Two of these pads join the foot of a small spray turret to the printed plastic lid it stands on, and two a year are made. Dowels of 3 mm, 58 mm apart, stand 3 mm out of the lid; each passes through one pad and then through the foot's 1.5 mm floor, and must not stand above it. Someone pushing the turret with 10 N, 125 mm above the lid, loads each pad with 0.62 N m across the line of the dowels; water drips on the joint, and it leaves through openings in the foot that begin 21 mm to one side of that line and must stay free.

Printed faces are never quite flat, so a soft pad that is its own glue suits this joint: double-sided foam tape, laser cut in its liners.

The thickness follows from the dowel. Of its 3 mm the foot's floor takes 1.5, and the pad fills the other 1.5, so the dowel ends flush.

Each pad is 30 × 35 mm, with the 35 mm across the line of the dowels. The push then gives a peak pull of 620 / (30 × 35² / 6) = 0.10 MPa at the edge, which foam tape bears for a moment but not for days. It reaches 17.5 mm to each side, so the drains stay open.

The 3.3 mm hole sits 8.5 mm off the middle. With one pad turned round, the same piece fits both dowels and leaves an 11 mm gap between the two.

CAD program (CadQuery, mm):

```python
"""Pad."""

import cadquery as cq

PAD_L, PAD_W, PAD_T, PAD_R, PAD_GAP = 30, 35, 1.5, 3, 11
LOCATOR_D = 3
LOCATOR_PITCH = 58
LOCATOR_PLAY = 0.3
PAD_HOLE_AT = ((LOCATOR_PITCH - PAD_L - PAD_GAP) / 2, 0)

pad = (
    cq.Workplane("XY")
    .rect(PAD_L, PAD_W)
    .extrude(PAD_T)
    .edges("|Z")
    .fillet(PAD_R)
)

# for the lid's dowel
pad = pad.cut(
    cq.Workplane("XY")
    .center(*PAD_HOLE_AT)
    .circle((LOCATOR_D + LOCATOR_PLAY) / 2)
    .extrude(PAD_T)
)

result = pad
```
